The hollow cast lower arm of a palletizing robot has two openings in its side, left by the casting cores. Each needs a lid that keeps dust and fingers out and comes off for inspection.

An opening is 62 mm wide and 100 mm high, with 24 mm corner radii. From its centre, four M5 threads lie at ±40 mm across and ±52.5 mm along the arm, tapped through a 9 mm wall. The surface round it is flat for 60 mm to either side. Along the arm, a raised pad begins 75 mm from the centre.

There is no pressure and no load beyond a knock or a hand leaning on it. The arm swings all day in a dusty hall. We need 400 a year.

Nothing here calls for a formed edge, so a flat plate will do. It is cut by laser from 3 mm DC01, stiff enough over a 62 mm opening to take a knock.

At 100 × 135 mm the plate overlaps the opening by 19 mm at the sides and 17.5 mm at the ends. It stops 7.5 mm short of the raised pad.

The corners have a 22 mm radius, so that no sharp corner stands out on a moving arm. The four 5.5 mm holes still keep about 5 mm of metal to the edge there, and a button head of 9.5 mm lies fully on the plate. An M5 × 12 screw then uses all 9 mm of the wall.

The plate is tumbled to take off the burrs and powder coated black.

CAD program (OpenSCAD, mm):

```openscad
// Arm cover.

$fn = 96;

CLEARANCE = 5.5;  // M5
ARM_COVER = [100, 135];
inset = [10, 15];
radius = 22;
thick = 3;
eps = 0.1;


module grid(x, y) {
    for (a = [-1, 1], b = [-1, 1])
        translate([a * x, b * y, 0])
            children();
}


module centred(size, r) {
    offset(r = r)
        square([size[0] - 2 * r, size[1] - 2 * r], center = true);
}


module screw_holes(size, d) {
    grid(size[0] / 2 - inset[0], size[1] / 2 - inset[1])
        translate([0, 0, -eps])
            cylinder(h = thick + 2 * eps, d = d);
}


module cover(size, radius, thick) {
    difference() {
        linear_extrude(height = thick)
            centred(size, radius);
        screw_holes(size, CLEARANCE);
    }
}


cover(ARM_COVER, radius, thick);
```
